Each finger of an air-driven glove has a small shut-off valve, worked by the wearer's other hand. This is its turning part. Datum: the air passage's axis, where it crosses the valve's upright axis.

The polypropylene body has a tapered seat, 6.2 mm in diameter at the datum and widening upward by 1 in 6, from 3.2 mm below to 5.5 mm above. Its passage is 1.7 mm wide. On its top stand two opposite lugs, 2.4 mm high, each 56° long, between radii of 3.8 and 4.65 mm, centred square to the passage.

Below the seat a coil spring, 5.8 mm inside and 3.5 mm long when fitted, pulls the part down with 5 N through a separate retainer with a 3 mm peg. Moulding tolerance may seat the part 0.6 mm higher or lower. It must seal 140 kPa, turn 90° and show its position. Quantity: 150,000 a year.

A greased taper under a spring seals without a rubber ring and takes up its own wear. I mould it in acetal, which slides well on polypropylene.

The cone follows the seat but starts and ends 0.8 mm higher, so it can sink without bottoming. For the same reason the port is a slot, 1.7 mm wide and 3.3 mm tall, which still covers the body's passage at either extreme. Under the hub two slots of 146° run over the 56° lugs and leave exactly 90° of turn, with 0.8 mm of height to spare.

The wings are 27 mm long and lie along the passage when the valve is open, so a glance shows its state. The 5 mm stem passes through the spring and has a blind hole with a shallow groove for the retainer's barbed peg. The hub is hollowed from above to even out the walls. The mould parts under the wings, so no line crosses the sealing cone.

The model, in build123d:

```python
"""Valve plug. Open with its wings along the tube; the body's two lugs end its quarter turn both ways."""

import math
from build123d import *

TUBE_BORE = 3
BARB_WALL = 0.65
BARREL_D = 9.6
BARREL_TOP = 5.5
PLUG_D = 6.2
HUB_D, HUB_TOP, HUB_HOLE = 11.4, 12, 5.6
WING_L, WING_W, WING_H, WING_BLEND = 27, 4, 4.5, 3
VALVE_TURN, LUG_ANGLE, LUG_H = 90, 56, 2.4
PLUG_TAPER, PLUG_FLOAT = 1 / 6, 0.8  # 0.1 off the diameter seats the plug 0.6 deeper; port, lugs and spring allow for that both ways
SEAT_END = -3.2
PLUG_STEM = 5
VALVE_SPRING_L = 3.5
STEM_END = SEAT_END - VALVE_SPRING_L
RETAINER_PIN, RETAINER_BARB, RETAINER_L = 3, 0.08, 3.4  # a groove of 5% strips from its core in acetal
DRAFT = 1


def lathe(profile):
    """A solid about z from (radius, z) points, closed along the axis."""
    with BuildPart() as body:
        with BuildSketch(Plane.XZ):
            Polygon((0, profile[0][1]), *profile, (0, profile[-1][1]), align=None)
        revolve(axis=Axis.Z)
    return body.part


def tapered(diameter, z0, z1, widest):
    """A round with draft, of that diameter at the height `widest`."""
    return lathe([(diameter / 2 - abs(z - widest) * math.tan(math.radians(DRAFT)), z) for z in sorted({z0, z1, min(max(widest, z0), z1)})])


def plug_taper(rise=0):
    return lathe([((PLUG_D + z * PLUG_TAPER) / 2, z) for z in (SEAT_END + rise, BARREL_TOP + rise)])


def sector(inner, outer, start, angle, z, height):
    with BuildPart() as body:
        with BuildSketch(Plane.XZ.rotated((0, 0, start))):
            with Locations((inner, z)):
                Rectangle(outer - inner, height, align=Align.MIN)
        revolve(axis=Axis.Z, revolution_arc=angle)
    return body.part


def valve_bore(height=0):
    """The way through a valve, drawn out upright by that much."""
    bore = TUBE_BORE - 2 * BARB_WALL
    with BuildPart() as way_through:
        with BuildSketch(Plane.XZ):
            SlotOverall(bore + height, bore, rotation=90) if height else Circle(bore / 2)
        extrude(amount=2 * BARREL_D, both=True)
    return way_through.part


def lug_slots():
    return [sector(3.66, BARREL_D / 2 + 0.1, turn - LUG_ANGLE / 2, LUG_ANGLE + VALVE_TURN, BARREL_TOP + PLUG_FLOAT, LUG_H) for turn in (0, 180)]


def peg(grip=0, length=RETAINER_L):
    """The retainer's peg with its barb, or the hole with its groove."""
    pin = RETAINER_PIN / 2 + grip
    return lathe([(pin, STEM_END), (pin, STEM_END + 1.8), (pin + RETAINER_BARB, STEM_END + 2), (pin, STEM_END + 2.8), (pin - 0.3, STEM_END + length)])


with BuildPart() as plug:
    add(plug_taper(PLUG_FLOAT))
    add(tapered(PLUG_STEM, STEM_END, 0, SEAT_END))
    add(tapered(BARREL_D, BARREL_TOP + PLUG_FLOAT, HUB_TOP - WING_H, HUB_TOP - WING_H))
    for z, inset in ((HUB_TOP - WING_H, 0), (HUB_TOP, 0.15)):
        with BuildSketch(Plane.XY.offset(z)) as handle:
            Circle(HUB_D / 2 - inset)
            SlotOverall(WING_L - 2 * inset, WING_W - 2 * inset, rotation=90)
            fillet(handle.vertices().filter_by(lambda v: 0.1 < abs(v.Y) < HUB_D / 2), WING_BLEND + inset)
    loft(ruled=True)
    add(lug_slots(), mode=Mode.SUBTRACT)
    add(lathe([(1.5, 2.7), (1.7, 7), (HUB_HOLE / 2 - 0.2, 8.2), (HUB_HOLE / 2, HUB_TOP)]), mode=Mode.SUBTRACT)
    add(peg(length=RETAINER_L + 0.6), mode=Mode.SUBTRACT)
    add(valve_bore(2 * PLUG_FLOAT), mode=Mode.SUBTRACT)

result = plug.part
```
